Behind the stiff leading edge of each wing on our robotic fish we want a soft surface that lags the stroke and pushes water backwards. It isn't driven.

Datum, with the wing laid flat (on the fish it arches near its root): mid-wing at the body's top edge, x towards the tail, y outward. The leading edge is a flat acrylic blade. Its rear edge curves from the tip at (−5.5, 128) through (−17, 103), (−22, 79.5) and (−18.5, 67.5) to (−9, 60). It then runs along the wing's panel through (15, 51.5) to (38, 39). The blade's front edge lies at least 10 mm ahead of the rear one, and its foot reaches inboard to y = 36.5. The fin attaches to the blade's flat underside.

The wing beats about once a second through up to 25°, in sea water from room temperature down to 1 °C. Both wings should share one part; that makes 20 a year.

The fin must bend easily in cold water and come back flat, so I choose clear silicone film, 0.5 mm thick. It is laser-cut as a plain flat outline, and turning it over makes the other wing's fin.

Its free edge is one straight line of 99 mm, from the blade's tip to the rear end of its foot. This fills the whole corner between blade and panel.

Silicone bonds only to silicone adhesive, so the joint needs area. The film laps 6 to 8 mm under most of the blade's length, more near its root, and 7 to 10 mm under most of the foot. The lap's front edge is a smooth curve that stays behind the blade's front edge. Its inner edge ends at y = 37.5, still on the acrylic, so no part of the lap hangs over a step.

The part in CadQuery (millimetres):

```python
"""Fin."""

import cadquery as cq

FIN_T = 0.5
OUTER_END = (38, 39)
TRAILING_START = (-5.5, 128)
FIN_LAP_ARC = [(-12.5, 129), (-27.5, 94.5), (-29, 56.5)]
FIN_HEEL = (28, 37.5)


def make_fin():
    return (
        cq.Workplane("XY")
        .moveTo(*FIN_LAP_ARC[0])
        .threePointArc(*FIN_LAP_ARC[1:])
        .lineTo(*FIN_HEEL)
        .lineTo(*OUTER_END)
        .lineTo(*TRAILING_START)
        .close()
        .extrude(FIN_T)
    )


result = make_fin()
```
